Moving part of a covered linear module; 300 are needed a year. Datum: x from the carriage's middle, y from the screw's axis, z from the module's underside.

- Four guide blocks, 34 wide and 56.8 long, tops at z = 40, centres at x = ±28.5, y = ±36; M4 threads on a 26 × 26 pattern.
- Ball nut on the axis at z = 40: body 28 across and 37 long, entered from the +x end, four M5 on a 38 circle at 45°. Thrust up to 2,160 N.
- A fixed cover runs through from end to end: |y| up to 53.5, z = 63 to 75.
- Fixed walls stand outside |y| = 57, up to z = 48.
- Load plate at z = 80: M6 at x = 0 and ±45, y = ±61; 4 mm dowels at (−25, 61) and (25, −61). It brings 18 kg, 27 N m of roll and 13 N m of pitch.
- End stops, 10 across, meet the −x end at y = ±26, z = 53 and the +x end at y = ±48, z = 47.
- Sensor flag on the side y = −66.5: two M3, 9 apart, about x = −20, z = 64.5.

The load sits above a cover that never moves, so the carriage has to reach round it. Two wings do this. Arms 9.5 mm thick pass 4 mm over the fixed walls, and the wings rise 2 mm outside the cover. They are 11 mm wide, which leaves 2.5 mm beside each M6. The roll puts only 27 / 0.122 = 220 N on each wing.

The section is constant, so it is extruded in 6063-T6 and sawn to 114 mm, the length of two blocks end to end. Block seats and wing tops are skimmed. A boss hangs between the blocks. Its left side bears on the two left blocks and squares the carriage; its right side clears the others by 0.5 mm, so nothing binds.

The nut's bore is 28.5 mm, so the nut settles on the screw's line before its screws are tightened. Hollows of 13 × 11 mm run between the rows of block screws, where no screw needs the metal.

The part in build123d (millimetres):

```python
"""X carriage."""

import math
from types import SimpleNamespace
from build123d import *

UP = (0, 0, 1)
DOWN = (0, 0, -1)
AHEAD = (1, 0, 0)
LEFT = (0, 1, 0)
RIGHT = (0, -1, 0)
SIDES = (1, -1)
PITCH = {3: 0.5, 4: 0.7, 5: 0.8, 6: 1.0}
CLEARANCE = {3: 3.4, 4: 4.5, 5: 5.5, 6: 6.6}
COUNTERBORE = {3: 6.5, 4: 8, 5: 9.5, 6: 11}
DRILL_POINT = 140
LEAD_IN = 0.5
DOWEL_D = 4
DOWEL_DRILL = 3.9
DOWEL_DEPTH = 6.5
SCREW_WAY = 20
NUT_D = 28
NUT_BORE = NUT_D + 0.5  # the nut centres itself on the screw before it is bolted
DIN_NUT = SimpleNamespace(body=37, flange=48, flats=40, circle=38, bolt=5, thread=9.5, sink=0, port=22.5)  # SFS1610, by four of its six holes
SLIM_NUT = SimpleNamespace(body=28, flange=46, flats=36, circle=36, bolt=4, thread=8, sink=4.5, port=15)
SEAT_AXIS = 28
BUMPER_SHORT, BUMPER_LONG = 8, 11
POST_SHORT = 10
POST_LONG = 25
GUIDE15 = SimpleNamespace(model="HGL15CA", rail_w=15, rail_h=15, pitch=60, bolt=4, sink=5.3, sink_d=7.5, height=24, gap=4.3,
                          width=34, steel=39.4, cap=9, seal=2, holes=26, thread=4, oil_hole=0,
                          pieces=("Block 15", "Block cap 15", "Block seal 15", "Grease nipple"))
GUIDE15_SHORT = SimpleNamespace(model="EGH15CA", rail_w=15, rail_h=12.5, pitch=60, bolt=4, sink=5.3, sink_d=7.5, height=24, gap=4.5,
                                width=34, steel=39.8, cap=7, seal=1.5, holes=26, thread=6, oil_hole=0,
                                pieces=("X block", "X block cap", "X block seal", "X block nipple"))
GUIDE12 = SimpleNamespace(model="MGN12H", rail_w=12, rail_h=8, pitch=25, bolt=3, sink=4.5, sink_d=6, height=13, gap=3,
                          width=27, steel=32.4, cap=5, seal=1.5, holes=20, thread=3.5, oil_hole=2,
                          pieces=("Block 12", "Block cap 12", "Block seal 12"))
BLOCK_GAP = 0.5  # the boss of a carriage bears on the blocks of the left rail, which squares it, and clears the others by this
END_PLATE = 12
COVER_CAP = 3
CARRIAGE_RISE = 21.5
X = SimpleNamespace(
    name="X", index=0, length=500, half=67.5, wall=48, inner=57, floor=12, slot=8, groove=39,
    cover_half=53.5, crown=40, top=75, eave=72.5, lip=64, arm=52, wing=(55.5, 66.5), wing_top=80,
    guide=GUIDE15_SHORT, rail=36, seat=16, rail_from=87, rail_length=400, rail_holes=7,
    carriage=114, carriage_at=163, block_at=28.5, block_sink=6.5, boss=22, void=(30, 43, 45, 56),
    wing_bolt=6, wing_holes=(-45, 0, 45), wing_dowel=25, ports=[(61, 19), (49, 8)],
    lead=10, nut=DIN_NUT, stroke=(-10, 240), flag_at=-20, sensor_side=-1, home=34,
    bumpers=(BUMPER_SHORT, BUMPER_LONG), post=POST_SHORT, post_at=(48, 47))
Y = SimpleNamespace(
    name="Y", index=1, length=458, half=50, wall=44, inner=41.5, floor=8, slot=7.5, groove=29,
    cover_half=39, crown=28, top=68, eave=65.5, lip=59.5, arm=46, wing=(40.5, 49.5), wing_top=70,
    guide=GUIDE12, rail=27, seat=6, rail_from=90, rail_length=325, rail_holes=13,
    carriage=100, carriage_at=192, block_at=24, block_sink=6.5, boss=16, void=(21, 32, 24, 42),
    wing_bolt=5, wing_holes=(-45, -18.5, 18.5, 45), wing_dowel=32, ports=[(45, 17), (7, 6)],
    lead=10, nut=DIN_NUT, stroke=(-40, 160), flag_at=5, sensor_side=1, home=48,
    bumpers=(BUMPER_LONG, BUMPER_LONG), post=POST_LONG, post_at=(35.5, 30))
for module in (X, Y):
    module.axis = module.floor + SEAT_AXIS
    module.tail = module.length - END_PLATE
    module.cap_at = module.length - COVER_CAP
    module.motor_face = 0
Z = SimpleNamespace(
    name="Z", index=2, length=260, half=51.5, axis=36, guide=GUIDE15, rail=33.5, seat=18, rail_from=14, rail_length=216,
    rail_holes=4, carriage=62, carriage_at=80.5, block_at=0, block_sink=7.5, boss=19.5, tail=240, motor_face=-54,
    lead=5, nut=SLIM_NUT, groove=13, sensor_side=-1, bumpers=(BUMPER_SHORT, BUMPER_LONG))
Z_FRONT = 56
TOOL_FACE = Z_FRONT + 2  # a tool plate that overhangs the table passes over the end blocks
TABLE_HALF = Z.half
Z_FLAG_HEIGHT = 49
FLAG_HOLES = 9
FLAG_RISE = 25.5
ADAPTER = 15.5
ADAPTER_TOP = X.wing_top + ADAPTER
Y_GAP = 0.5  # Y hangs on its dowels, clear of the adapter plate
Y_START, Y_BACK, Y_HEIGHT = -122, 176, ADAPTER_TOP + Y_GAP + Y.half
UPRIGHT_TOP = Y_HEIGHT + Y.half
Z_MIDDLE, Z_BACK = Y_START + Y.carriage_at, Y_BACK - Y.wing_top
Z_TOP = 343
X.at = Location(Plane((0, 0, 0), x_dir=LEFT, z_dir=UP))
Y.at = Location(Plane((Y_START, Y_BACK, Y_HEIGHT), x_dir=AHEAD, z_dir=RIGHT))
Z.at = Location(Plane((Z_MIDDLE, Z_BACK, Z_TOP), x_dir=DOWN, z_dir=RIGHT))
LINK_PITCH = 32
TRAY_SHEET = 2.5
PIN_HEIGHT = 12.5
TRAY_TOP = UPRIGHT_TOP + TRAY_SHEET
X.chain = SimpleNamespace(links=27, radius=70, rise=150, moving_end=414, bar=24, free=(20, 26), bundle=(-18.3, 22.3),
                          at=Location(Plane((-98.5, -16, PIN_HEIGHT), x_dir=LEFT, z_dir=UP)))
Y.chain = SimpleNamespace(links=20, radius=38, rise=80, moving_end=383, bar=20, free=(15, 19), bundle=(-15.6, 10.8),
                          at=Location((-215, 220, TRAY_TOP + PIN_HEIGHT)))
for module in (X, Y):
    module.chain.end = module.chain.at * Pos(module.chain.moving_end, 0, module.chain.rise)
    module.chain.bend = 2 * math.degrees(math.asin(LINK_PITCH / 2 / module.chain.radius))


def on(way, points):
    return [Location(Plane(origin=point, z_dir=way)) for point in points]


def square(way, x, z, across, up=None):
    """Four places round a screw's axis, on a face across it."""
    return on(way, [(x, a * across, z + b * (up or across)) for a in SIDES for b in SIDES])


def block_places(m):
    """Each guide block under the carriage, from the carriage's middle."""
    return [Pos(x, side * m.rail, m.seat) for side in SIDES for x in sorted({-m.block_at, m.block_at})]


def block_bolts(m):
    top, half = TOOL_FACE if m is Z else m.axis + CARRIAGE_RISE, m.guide.holes / 2
    return on(UP, [(p.position.X + a * half, p.position.Y + b * half, top) for p in block_places(m) for a in SIDES for b in SIDES])


def boss_half(m):
    """From the screw's axis to the inner sides of the blocks."""
    return m.rail - m.guide.width / 2


def nut_bolts(m, x, z=0.0):
    return square(AHEAD, x, z, m.nut.circle / 2 * math.sqrt(0.5))


def wing_holes(m):
    return on(UP, [(x, side * sum(m.wing) / 2, m.wing_top) for side in SIDES for x in m.wing_holes])


def wing_dowels(m):
    return [(-side * m.wing_dowel, side * sum(m.wing) / 2, m.wing_top) for side in SIDES]


def side_place(m, x, y, z):
    """On the sensor side of a module, with y pointing away from it."""
    return Pos(x, m.sensor_side * y, z) * Rot(0, 0, 90 - 90 * m.sensor_side)


def flag_place(m):
    return side_place(m, 0, TABLE_HALF, Z_FLAG_HEIGHT) if m is Z else side_place(m, m.flag_at, m.wing[1], m.groove + FLAG_RISE)


def pair(place, spacing, out=0.0):
    """The two screws of a flag or sensor."""
    return [place * hole for hole in on(LEFT, [(side * spacing / 2, out, 0) for side in SIDES])]


def outline(points, plane=Plane.XY):
    """A sketch through corners (a, b) or (a, b, radius)."""
    with BuildSketch(plane) as sketch:
        Polygon(*[p[:2] for p in points], align=None)
        for radius in sorted({p[2] for p in points if len(p) > 2}):
            corners = [Vector(p[:2]) for p in points if p[2:] == (radius,)]
            fillet([v for v in sketch.vertices() if any((Vector(v) - c).length < 1e-6 for c in corners)], radius)
    return sketch.sketch


def mirrored(half):
    return [*half, *[(-a, *rest) for a, *rest in reversed(half)]]


def holes(places, profile):
    """Round holes through (diameter, depth)."""
    corners = [(0, 0, 0), *[(d / 2, 0, -depth) for d, depth in profile], *([(0, 0, -profile[-1][1])] if profile[-1][0] else [])]
    cutter = Solid.revolve(Face(Wire.make_polygon(corners)), 360, Axis.Z)
    add([cutter.moved(place) for place in places], mode=Mode.SUBTRACT)


def drill_point(d, depth):
    return [(d, depth), (0, depth + d / 2 / math.tan(math.radians(DRILL_POINT / 2)))]


def tapped(places, size, depth):
    """A blind thread, drilled three pitches deeper."""
    core = size - PITCH[size]
    holes(places, [(size, 0), (size, depth), (core, depth), *drill_point(core, depth + 3 * PITCH[size])])


def counterbored(places, size, sink, depth, d=None):
    d = d or COUNTERBORE[size]
    holes(places, [(d, 0), (d, sink), (CLEARANCE[size], sink), (CLEARANCE[size], depth)])


def dowel_holes(places, depth=DOWEL_DEPTH):
    holes(places, [(DOWEL_D + 2 * LEAD_IN, 0), (DOWEL_D, LEAD_IN), (DOWEL_D, depth), (DOWEL_DRILL, depth), *drill_point(DOWEL_DRILL, depth + 0.6)])


def bored(way, point, steps):
    """A stepped bore, (diameter, depth) for each step, with a lead-in."""
    profile, start = [(steps[0][0] + 2 * LEAD_IN, 0)], LEAD_IN
    for d, depth in steps:
        profile += [(d, start), (d, depth)]
        start = depth
    holes(on(way, [point]), profile)


def nut_seat(m, *beyond):
    bored(AHEAD, (m.carriage / 2, 0, m.axis), [(NUT_BORE, m.nut.body + 1), *beyond])
    tapped(nut_bolts(m, m.carriage / 2, m.axis), m.nut.bolt, m.nut.thread)


def carriage_section(m, stock=0.0):
    """The winged extrusion; stock is left on the block seats, the left side of the boss and the tops of the wings."""
    under, top, side = m.seat + m.guide.height - stock, m.axis + CARRIAGE_RISE, m.rail + m.guide.width / 2
    left, right = boss_half(m) + stock, BLOCK_GAP - boss_half(m)
    boss = [(right, under), (right, m.boss, 1), (left, m.boss, 1), (left, under)]
    half = [(side, under, 0.5), (side, m.arm, 1), (m.wing[1], m.arm, 1), (m.wing[1], m.wing_top + stock),
            (m.wing[0], m.wing_top + stock), (m.wing[0], top, 0.5)]
    y0, y1, z0, z1 = m.void
    with BuildSketch(Plane.YZ.offset(-m.carriage / 2)) as section:
        add(outline([*boss, *mirrored(half)]))
        with Locations(*[(side * (y0 + y1) / 2, (z0 + z1) / 2) for side in SIDES]):
            RectangleRounded(y1 - y0, z1 - z0, 3, mode=Mode.SUBTRACT)
        with Locations((0, m.axis)):
            Circle(SCREW_WAY / 2, mode=Mode.SUBTRACT)
    return section.sketch


def chain_angles(chain, travel=0.0):
    """The heading of each link when the carriage has travelled so far: a lower run, a half circle and an upper run."""
    def laid(centre):
        def path(s):
            turn = min(max(s - centre, 0) / radius, math.pi)
            return min(s, centre) + radius * math.sin(turn) - max(s - centre - math.pi * radius, 0), radius * (1 - math.cos(turn))

        stations = [0]
        for _ in range(chain.links):
            stations.append(halve(lambda s: math.dist(path(s), path(stations[-1])) - LINK_PITCH, stations[-1], stations[-1] + 2 * LINK_PITCH))
        return [path(s) for s in stations]

    radius = chain.rise / 2
    while True:
        pins = laid(halve(lambda centre: laid(centre)[-1][0] - chain.moving_end - travel, 0, chain.links * LINK_PITCH))
        short = chain.rise - pins[-1][1]
        if abs(short) < 0.001:
            break
        radius += short / 2  # near the far end the upper run is used up, and the last link tilts in its bracket
    return [abs(math.degrees(math.atan2(b[1] - a[1], b[0] - a[0]))) for a, b in zip(pins, pins[1:])]


def halve(error, low, high):
    for _ in range(32):
        middle = (low + high) / 2
        low, high = (middle, high) if error(middle) < 0 else (low, middle)
    return low


def chain_bends(chain, travel=0.0):
    angles = chain_angles(chain, travel)
    return [b - a for a, b in zip([0, *angles], angles)]


def link_places(chain):
    places, place = [], chain.at
    for bend in chain_bends(chain):
        places.append(place * Rot(0, -bend, 0))
        place = places[-1] * Pos(LINK_PITCH, 0, 0)
    return places


X.links, Y.links = link_places(X.chain), link_places(Y.chain)
m = X

with BuildPart() as piece:
    extrude(carriage_section(m), m.carriage, dir=AHEAD)
    nut_seat(m)
    counterbored(block_bolts(m), m.guide.bolt, m.block_sink, m.axis + CARRIAGE_RISE - m.seat - m.guide.height)
    tapped(wing_holes(m), m.wing_bolt, 2 * m.wing_bolt + 1)
    dowel_holes(on(UP, wing_dowels(m)))
    tapped(pair(flag_place(m), FLAG_HOLES), 3, 6)

result = piece.part
```
